- Ties the moving end of a cable drag chain to the upright rear wall of a motor hood.
- Wall: 1.5 mm sheet with two pressed-in M3 nuts, 10 mm apart on a level line. Datum: the left nut, seen from the front, and the wall's outer face.
- Chain foot: flat underside, 13 mm above the nuts and 40 mm wide, from 3 to 43 mm behind the wall. Two 3.4 mm holes, 2 and 12 mm left of the datum, 23 mm behind the wall, screwed from above.
- Load: 10 N from chain, leads and hoses, in any direction, reversing with every stroke.
- The wall's far side is closed once the hood is on.
- 600 a year.

A level foot and an upright wall ask for an angle, and one fold makes it. I cut it by laser from 1.5 mm DC01, fold it once, and tumble and powder-coat it.

The shelf is 40 mm wide and 44 deep, so it supports the foot right to its rear edge. The flange drops 20 mm and has two 3.4 mm holes 13 mm down, to meet the wall's nuts.

The load is small: 10 N at 23 mm from the wall is 230 N mm. Across the screw holes, the weakest line, 33 mm of sheet remain, and the stress is about 19 MPa. Reversing strokes will not tire that.

The chain is screwed from above and no spanner should be needed below, so the shelf has 4.2 mm holes for pressed-in M3 nuts of its own.

CAD program (build123d, mm):

```python
"""Chain bracket, drawn upside down: x runs left from the datum nut, y back from the wall's outer face, z down from the underside of the chain's foot."""

import math
from build123d import *

LEFT, RIGHT, FRONT, BACK, DOWN, UP = (-1, 0, 0), (1, 0, 0), (0, -1, 0), (0, 1, 0), (0, 0, -1), (0, 0, 1)
UNDER = (Align.CENTER, Align.CENTER, Align.MAX)


def frame(origin, x, z):
    return Plane(origin, x_dir=x, z_dir=z).location


def facing(way, points):
    """Places on a face, each with its z axis pointing out of that face."""
    return [Plane(point, z_dir=way).location for point in points]


def grid(way, xs, ys, zs):
    return facing(way, [(x, y, z) for x in xs for y in ys for z in zs])


def pair(half, middle=0):
    return middle - half, middle + half


def sunk(places, depth):
    return [place * Pos(0, 0, -depth) for place in places]


def on(base, places):
    return [base * place for place in places]


def within(base, places):
    return on(base.inverse(), places)


CLEARANCE = {3: 3.4, 4: 4.5, 5: 5.5, 6: 6.6}  # ISO 273, medium
COUNTERBORE = {3: 6, 4: 8, 5: 10}
CLINCH = {3: (4.2, 6.3, 1.5), 4: (5.4, 7.9, 2)}  # shank, body, height
COUNTERSINK = 2.24  # ISO 10642, times the thread
SHEET = 1.5  # all folded pieces; also their inner bend radius
BASE_D = 570
COLUMN_TOP = 485
BEAM_BACK = -29
ARM_TOP = 75
HEAD_X = 90
Z_MOTOR_Z = 550
Z_FRAME = frame((HEAD_X, BASE_D + 2 * BEAM_BACK - ARM_TOP, Z_MOTOR_Z), DOWN, FRONT)
Z_HOOD_BACK = -90
LINK, CHAIN_H, CHAIN_W, CHAIN_Y, CHAIN_START, LOW_LINKS, BEND_LINKS, HIGH_LINKS = 20, 20, 42, 551.5, -200, 21, 5, 5
CHAIN_R, CHAIN_WALL = LINK / 2 / math.sin(math.pi / 2 / BEND_LINKS), 2.5
CHAIN = Pos(CHAIN_START, CHAIN_Y, COLUMN_TOP + CHAIN_H / 2)
CHAIN_END = Pos(LINK * (LOW_LINKS - HIGH_LINKS), 0, 2 * CHAIN_R)
CHAIN_SCREWS = grid(UP, (-16, -6), [0], [CHAIN_WALL - CHAIN_H / 2])
BRACKET_W = 40
BRACKET = frame(((CHAIN * CHAIN_END).position.X - 4, Z_FRAME.position.Y - Z_HOOD_BACK + SHEET, CHAIN.position.Z + 2 * CHAIN_R - CHAIN_H / 2), LEFT, DOWN)
BRACKET_SCREWS = grid(BACK, (-10, 0), [SHEET], [13])


def outline(points, mode=Mode.ADD):
    """A closed outline through (x, y) or (x, y, corner radius)."""
    if sum(a[0] * b[1] - a[1] * b[0] for a, b in zip(points, [*points[1:], points[0]])) < 0:
        points = points[::-1]
    face = Face(Wire.make_polygon([point[:2] for point in points]))
    for x, y, radius in (point for point in points if len(point) == 3):
        face = face.fillet_2d(radius, [face.vertices().sort_by_distance((x, y, 0))[0]])
    add(face, mode=mode)


def rectangle(xs, ys, radius=0, mode=Mode.ADD):
    (x0, x1), (y0, y1) = xs, ys
    outline([(x, y, radius) if radius else (x, y) for x, y in ((x0, y0), (x1, y0), (x1, y1), (x0, y1))], mode)


def block(xs, ys, zs, mode=Mode.ADD):
    with Locations(tuple(sum(span) / 2 for span in (xs, ys, zs))):
        Box(*(abs(high - low) for low, high in (xs, ys, zs)), mode=mode)


def holes(places, d, depth):
    with Locations(*places):
        Cylinder(d / 2, depth, align=UNDER, mode=Mode.SUBTRACT)


def countersinks(places, d, mouth):
    with Locations(*places):
        Cone(d / 2, mouth / 2, (mouth - d) / 2, align=UNDER, mode=Mode.SUBTRACT)


def clearance(places, m, depth, counterbore=0, countersunk=False):
    holes(places, CLEARANCE[m], depth)
    if counterbore:
        holes(places, COUNTERBORE[m], counterbore)
    if countersunk:
        countersinks(places, CLEARANCE[m], COUNTERSINK * m)


def folded(xs, ys, flanges):
    """A sheet on z = 0, to its outside sizes. Each flange is (side, height) or (side, height, from, to), and is folded up square."""
    bend = 2 * SHEET
    bent = {flange[0] for flange in flanges}
    flat = [(span[0] + bend * (low in bent), span[1] - bend * (high in bent)) for span, low, high in ((xs, LEFT, RIGHT), (ys, FRONT, BACK))]
    block(*flat, (0, SHEET))
    for side, height, *span in flanges:
        across = 0 if side[0] else 1
        edge, whole = flat[across][side[across] > 0], flat[1 - across]
        start, end = span or whole
        middle = (start + end) / 2
        root = Plane((middle, edge, 0) if across else (edge, middle, 0), x_dir=side, z_dir=Vector(side).cross(Vector(UP)))
        with BuildSketch(root) as section:
            with Locations((0, bend)):
                Circle(bend)
                Circle(SHEET, mode=Mode.SUBTRACT)
            rectangle((0, bend), (0, bend), mode=Mode.INTERSECT)
            rectangle((SHEET, bend), (bend, height))
        extrude(section.sketch, amount=(end - start) / 2, both=True)


with BuildPart() as bracket:
    folded(pair(BRACKET_W / 2), (0, CHAIN_W + 2), [(FRONT, 20)])
    clearance(BRACKET_SCREWS, 3, SHEET)
    holes(within(BRACKET, on(CHAIN * CHAIN_END, sunk(CHAIN_SCREWS, CHAIN_WALL))), CLINCH[3][0], SHEET)

result = bracket.part
```
